Left half of the drive housing in a walking toy, 100,000 a year. Datum: crank axis, on the seam.

- Crank: 7 mm journal from 9 out; its disc starts 12.85 out. Load 205 N at worst, when a leg is pushed.
- Gears: on 2 x 20 mm pins, centred on the seam, 10 and 17.5 up; their ends on this side are 7.6 and 5.0 out.
- Motor: 20 mm can, 15 across its flats, 25 long, upright; axis 7.5 forward, lower end 25.5 up. Its shaft points down through a 6 mm collar; on top are a 10 mm collar and two terminals, 7.2 before and behind the axis. It gets warm.
- Hip rod: 4 mm, 18 down. Link rod: 2.5 mm, 24 down and 11 back. Each has a collar on the seam, 1.4 thick, 5.6 and 4.1 across. The hip rod takes 3 N m.
- Torso side wall: 18.7 out at the link rod; it places the housing.
- Right half: holes for 2.3 mm screws at 6.7 back / 46 up, 6.7 back / 23.8 up and 7.2 forward / 11 down.
- Battery door's nut: M2.5, pressed into the torso's back from the front, on the seam, 2.6 down; its front face is 22.1 back. The door's screw pushes it forward until the threads catch, then draws it back, and when tight comes 0.7 through it.

It must come apart again.

One moulding should hold every axis, so that the gear centres depend on one tool and not on assembly. I mould it in ABS with 1.4 mm walls and split it across the axes: pins, rods and gears all drop in from the seam.

The crank runs in a boss bored 7.15 mm that ends 12.7 mm out, just short of the disc. About 3 mm of it bears: 205/(7 x 3) = 10 MPa at worst.

Two bosses have blind holes for the gear pins, and their faces stop 0.1 mm from the gears, which places these sideways without washers. An end wall and two cradles hold the motor by its can and flats, with vents beside it.

The rods slip into tubes, 0.04 mm over size at their outer ends, which trap the collars. Nothing is pressed in, so it opens once a crank is off. The tubes' outer bosses end 18.5 mm out, against the torso. Three screw bosses with spigots locate the other half. Half a tube on the back ends 0.3 mm from the door's nut, so that the screw can't push this out.

The part in CadQuery (millimetres):

```python
"""Gearbox left.

The crank axis, the brief's datum, lies at y = 0, z = 121 (CRANK_Z), and the seam at x = 0.
Out is -x on this half, forward is +y and up is +z.
"""

import math
import cadquery as cq

WALL = 1.4
DRAFT = math.tan(math.radians(1))
CORE_DRAFT = math.tan(math.radians(0.7))
PLAY = 0.2  # moulded running fits
HIP_Z = 103
LINK_Y, LINK_DROP = -11, 6  # the link rod's place: y, and how far below the hip rod
LINK_Z = HIP_Z - LINK_DROP
CRANK_Z = HIP_Z + 18
PILOT_D, PILOT_DEPTH = 1.95, 14.5
BOSS_D, SPIGOT_D, SPIGOT_H = 5.2, 4.4, 1
DOOR_SCREW_Z = 118.4
TAB_FLOOR = -25.5
MODULE = 0.5
PINION_TEETH, WHEEL_TEETH, OUTPUT_TEETH = 10, 20, 30
WORM_D = 5
IDLER_Z = CRANK_Z + MODULE * (PINION_TEETH + OUTPUT_TEETH) / 2
WORM_WHEEL_Z = IDLER_Z + MODULE * (PINION_TEETH + WHEEL_TEETH) / 2
MOTOR_Y = (MODULE * WHEEL_TEETH + WORM_D) / 2
MOTOR_Z, MOTOR_D, MOTOR_FLATS, MOTOR_L = 146.5, 20, 15, 25  # 130-size motor, shaft down
MOTOR_TAG = 7.2  # its terminals, from the shaft
PINION_W = 4.2
WORM_WHEEL_X, IDLER_X = -0.8, -3.4  # where wheel and pinion meet
ROD_D = 4
LINK_ROD_D = 2.5
PIN_D = 2
GEAR_PIN_L = 20
RODS = [(0, HIP_Z, ROD_D), (LINK_Y, LINK_Z, LINK_ROD_D)]  # y, z, diameter
ROD_COLLAR_T = 1.4
ROD_FIT = 0.04
CASE_IN, CASE_OUT, CASE_FOOT = 8.9, 10.3, 18.5
CASE = [(-15.2, 92.8), (1, 92.8), (11, 105), (11, 128), (13.6, 131.5), (13.6, 142), (19.8, 144.6), (19.8, 173.1), (-10.5, 173.1), (-10.5, 112),
        (-15.2, 101.5)]  # y, z
CASE_SCREWS = [(-6.7, 167), (-6.7, 144.8), (7.2, 110)]
CRADLES = [MOTOR_Z + 4, MOTOR_Z + 16]
MOTOR_VENTS = [(CRADLES[0] + 2, CRADLES[1] - 1), (CRADLES[1] + 2, MOTOR_Z + MOTOR_L - 1.5)]
JOURNAL_D, JOURNAL_X, JOURNAL_PLAY = 7, 12.7, 0.15  # the cranks run in bosses that end here
NUT_Y = TAB_FLOOR + WALL


def spot(along, t, a, b):
    """The point at t along an axis, with a and b on the other two axes in the order x, y, z."""
    return cq.Vector({"x": (t, a, b), "y": (a, t, b), "z": (a, b, t)}[along])


def inset(points, by):
    """The outline whose sides lie so much further in."""
    turn = math.copysign(1, sum(a[0] * b[1] - a[1] * b[0] for a, b in zip(points, points[1:] + points[:1])))
    out = []
    for before, here, after in zip(points[-1:] + points[:-1], points, points[1:] + points[:1]):
        u = (cq.Vector(here) - cq.Vector(before)).normalized()
        v = (cq.Vector(after) - cq.Vector(here)).normalized()
        scale = turn * by / (1 + u.dot(v))
        out.append((here[0] - (u.y + v.y) * scale, here[1] + (u.x + v.x) * scale))
    return out


def outline(x, points, r=0):
    """A closed outline across the x axis, with rounded corners."""
    corners = [cq.Vector(x, y, z) for y, z in points]
    if not r:
        return cq.Wire.makePolygon(corners, close=True)
    bends = []
    for before, here, after in zip(corners[-1:] + corners[:-1], corners, corners[1:] + corners[:1]):
        u, v = (before - here).normalized(), (after - here).normalized()
        half = math.acos(u.dot(v)) / 2
        bends.append((here + u * (r / math.tan(half)), here + (u + v).normalized() * (r / math.sin(half) - r),
                      here + v * (r / math.tan(half))))
    edges = []
    for bend, following in zip(bends, bends[1:] + bends[:1]):
        edges += [cq.Edge.makeThreePointArc(*bend), cq.Edge.makeLine(bend[-1], following[0])]
    return cq.Wire.assembleEdges(edges)


def slab(points, *levels, radius=0):
    """An outline drawn along the x axis; each level is (place, inset)."""
    wires = [outline(x, inset(points, by), max(radius - by, 0.2) if radius else 0) for x, by in levels]
    return cq.Workplane(obj=cq.Solid.makeLoft(wires, True))


def flared(points, narrow, wide, radius=0, draft=DRAFT):
    """An outline that has its size at one place and widens toward another."""
    return slab(points, (narrow, 0), (wide, -abs(wide - narrow) * draft), radius=radius)


def rect(a0, a1, b0, b1):
    return [(a0, b0), (a1, b0), (a1, b1), (a0, b1)]


def brick(x0, x1, y0, y1, z0, z1):
    return cq.Workplane(origin=(x0, y0, z0)).box(x1 - x0, y1 - y0, z1 - z0, centered=False)


def ring(section, along, a=0, b=0):
    """A closed section of (place along the axis, radius), revolved about the axis through a, b."""
    axis = spot(along, 1, 0, 0)
    plane = cq.Plane(spot(along, 0, a, b), axis, axis.cross(spot(along, 0, 0.6, 0.8)))
    return cq.Workplane(plane).polyline(section).close().revolve(360, (0, 0), (1, 0))


def turned(profile, along, a=0, b=0):
    """A round body that is solid up to its axis."""
    return ring([(profile[0][0], 0), *profile, (profile[-1][0], 0)], along, a, b)


def peg(d, along, a, b, start, end, draft=0):
    """A round pin or hole of size d at its start, that widens by the draft toward its end."""
    return turned([(start, d / 2), (end, d / 2 + abs(end - start) * draft)], along, a, b)


def blind(d, a, b, mouth, floor, edge=0.3):
    """A hole with a lead-in at its mouth."""
    r, way = d / 2, math.copysign(1, floor - mouth)
    return turned([(mouth - way * 0.1, r + edge + 0.1), (mouth + way * edge, r), (floor, r)], "x", a, b)


def boss(y, z, past=1.5):
    return ring([(-PILOT_DEPTH, 0), (-PILOT_DEPTH, PILOT_D / 2 - (PILOT_DEPTH + past) * CORE_DRAFT), (past, PILOT_D / 2), (past, BOSS_D / 2),
                 (-30, BOSS_D / 2 + 30 * CORE_DRAFT), (-30, 0)], "x", y, z)


def spigot(y, z):
    return turned([(-0.4, SPIGOT_D / 2), (SPIGOT_H - 0.3, SPIGOT_D / 2), (SPIGOT_H, SPIGOT_D / 2 - 0.3)], "x", y, z)


def motor_section(play, z0, z1):
    return (
        cq.Workplane(origin=(0, MOTOR_Y, z0))
        .circle(MOTOR_D / 2 + play)
        .extrude(z1 - z0)
        .intersect(brick(-MOTOR_FLATS / 2 - play, MOTOR_FLATS / 2 + play, MOTOR_Y - MOTOR_D, MOTOR_Y + MOTOR_D, z0 - 1, z1 + 1))
    )


def gearbox_outer():
    outer = slab(CASE, (0, 0), (-(CASE_OUT - 0.6), 0.15), (-CASE_OUT, 0.7), radius=2.2)
    # The rods' bosses reach to the torso's side walls, which place the gearbox sideways
    for y, z, d in RODS:
        r = d / 2 + 1.4
        outer = outer.union(turned([(-(CASE_OUT - 0.5), r + 0.15), (-(CASE_FOOT - 0.5), r), (-CASE_FOOT, r - 0.5)], "x", y, z))
        outer = outer.cut(blind(d + ROD_FIT, y, z, -CASE_FOOT, -(CASE_FOOT - 3), edge=0.2))
    outer = outer.union(peg(JOURNAL_D + 3, "x", 0, CRANK_Z, -JOURNAL_X, -(CASE_OUT - 0.5), DRAFT))
    for z in (WORM_WHEEL_Z, IDLER_Z):
        outer = outer.union(peg(5, "x", 0, z, -(GEAR_PIN_L / 2 + 1.4), -(CASE_OUT - 0.5), DRAFT))
    for span in MOTOR_VENTS:
        outer = outer.cut(flared(rect(MOTOR_Y - 6.5, MOTOR_Y + 6.5, *span), -(CASE_IN - 0.3), -(CASE_OUT + 1), 1.5))
    # Half of the tube that backs the door's nut
    tube = peg(5.6, "y", 0, DOOR_SCREW_Z, NUT_Y + 2.3, CASE[8][0] + 0.6)
    outer = outer.union(tube.cut(brick(0, 5, NUT_Y, 0, DOOR_SCREW_Z - 5, DOOR_SCREW_Z + 5)))
    outer = outer.cut(blind(JOURNAL_D + JOURNAL_PLAY, 0, CRANK_Z, -JOURNAL_X, -(CASE_IN - 0.5)))
    for y, z in CASE_SCREWS:
        outer = outer.union(spigot(y, z))
    return outer


def gearbox_hollow():
    wall = CASE_OUT - CASE_IN
    back, front, top = MOTOR_Y - MOTOR_D / 2 - 1.5, MOTOR_Y + MOTOR_D / 2 + 1, MOTOR_Z + MOTOR_L
    hollow = slab(CASE, (2, wall), (-CASE_IN, wall + 0.15), radius=2.2)
    # Tubes guide the rods in, and trap their collars
    for y, z, d in RODS:
        face, seat, r = ROD_COLLAR_T / 2 + 0.1, CASE_FOOT - 3, (d + ROD_FIT) / 2
        mouth = r + (seat - face) * CORE_DRAFT
        hollow = hollow.cut(peg(d + 3.2, "x", y, z, -face, -CASE_OUT, CORE_DRAFT))
        hollow = hollow.union(turned([(-(face - 0.1), mouth + 0.35), (-(face + 0.25), mouth), (-seat, r), (-(seat + 0.3), r - 0.3)], "x", y, z))
    hollow = hollow.union(peg(3.2, "y", 0, DOOR_SCREW_Z, NUT_Y, CASE[8][0] - 0.3))
    # The motor's end wall and its two cradles
    for y, z0, z1 in [(back - 0.9, MOTOR_Z - 1.4, MOTOR_Z - 0.15)] + [(back, z, z + 1.1) for z in CRADLES]:
        hollow = hollow.cut(flared(rect(y, front, z0, z1), 3, -CASE_OUT, draft=CORE_DRAFT))
    hollow = (
        hollow.union(motor_section(0.1, MOTOR_Z + 1, top - 1))
        .union(peg(6.2, "z", 0, MOTOR_Y, MOTOR_Z - 2, MOTOR_Z + 0.5))
        .union(peg(10.2, "z", 0, MOTOR_Y, top - 0.5, top + 3))
        .union(brick(-2, 2, MOTOR_Y - MOTOR_TAG - 1.2, MOTOR_Y + MOTOR_TAG + 1.2, top - 0.4, top + 3))
    )
    # Bosses with blind holes for the gear pins; they also place the gears sideways
    for x, z in ((WORM_WHEEL_X, WORM_WHEEL_Z), (IDLER_X, IDLER_Z)):
        face = x - (PINION_W + PLAY / 2)
        hollow = hollow.cut(peg(4.2, "x", 0, z, face, -CASE_OUT, CORE_DRAFT))
        floor = -(GEAR_PIN_L / 2 + 0.2)
        hollow = hollow.union(turned([(face + 0.1, PIN_D / 2 + 0.45), (face - 0.3, PIN_D / 2 + 0.01 + abs(floor - face) * CORE_DRAFT),
                                      (floor, PIN_D / 2 + 0.01)], "x", 0, z))
    for y, z in CASE_SCREWS:
        hollow = hollow.cut(boss(y, z))
    return hollow


outer = gearbox_outer()
hollow = gearbox_hollow()

result = outer.cut(hollow)
```
